- Upright of a seat lift. It joins the seat's beam to the lift's bearings, inside a wall.
- Datum: the post's middle, at the height of the beam's centreline.
- Front: a 60 wide by 40 high tube beam, welded on at 28° from square.
- Rear: two cross plates, 56 mm high, with middles 110 and 329 mm up; actuator lugs, 36 mm high, with their middle 377 mm up.
- Underneath: a 35 mm rubber safety edge whose lower face is 82 mm down.
- A deck is 411 mm up.
- A slot in the wall in front runs from 44 mm left to 36 mm right of the datum. The post must back it, but for 5 mm at most; depth up to 45 mm.
- A 3 mm lead comes out of the hollow beam and leaves at the rear between the cross plates, with a second from the safety edge.
- Load: 1,730 N, 468 mm in front and 408 mm to one side.
- 120 a year.

Flat faces for the welds and a hollow for the leads point to a box tube: 80 × 40 × 4 mm in S355, sawn to 447 mm. It starts 47 mm below the beam's centreline, on the safety edge, and ends 11 mm under the deck. The 80 mm face backs the slot, but for 4 mm at its left edge.

The worst section is between the beam and the lower cross plate. There the load bends the tube both ways: 810 N m about its thin side gives 75 MPa, and 706 N m about its wide side 44 MPa. Together that is about 120 MPa, a third of the steel's yield.

Only two holes are drilled, each through one wall. A 24 mm hole opens into the beam, hidden by it. A 14 mm hole at the rear, for a grommet, is 228 mm up and 20 mm off the middle, clear of both cross plates.

The model, in CadQuery:

```python
"""Post. Its origin is the middle of its foot, 47 below the beam's centreline; its front faces -Y."""

from math import radians, tan
import cadquery as cq

WALL_Z = 230
SEAT_X = -38
SEAT_Y = -500
BEAM_TOP = 332

BEAM_ANGLE = 28
BEAM_H = 40
BEAM_WALL = 4
POST_Y, POST_W, POST_D = -52, 80, 40
LIFT_X = round(SEAT_X + (POST_Y - SEAT_Y) * tan(radians(BEAM_ANGLE)))
BUMPER_H = 35
HARNESS_D, HARNESS_AT = 14, (LIFT_X + 20, 540)  # the hole at the rear where both leads leave
POST_Z = (WALL_Z + BUMPER_H, 712)


def box_tube(w, h, wall, length):
    outer = cq.Workplane("XY").rect(w, h).extrude(length).edges("|Z").fillet(2 * wall)
    inner = cq.Workplane("XY").rect(w - 2 * wall, h - 2 * wall).extrude(length).edges("|Z").fillet(wall)
    return outer.cut(inner)


front_hole = (
    cq.Workplane("XZ")
    .center(0, BEAM_TOP - BEAM_H / 2 - POST_Z[0])
    .circle(24 / 2)
    .extrude(POST_D)
)
harness_hole = (
    cq.Workplane("XZ")
    .center(HARNESS_AT[0] - LIFT_X, HARNESS_AT[1] - POST_Z[0])
    .circle(HARNESS_D / 2)
    .extrude(-POST_D)
)

result = (
    box_tube(POST_W, POST_D, BEAM_WALL, POST_Z[1] - POST_Z[0])
    .cut(front_hole)
    .cut(harness_hole)
)
```
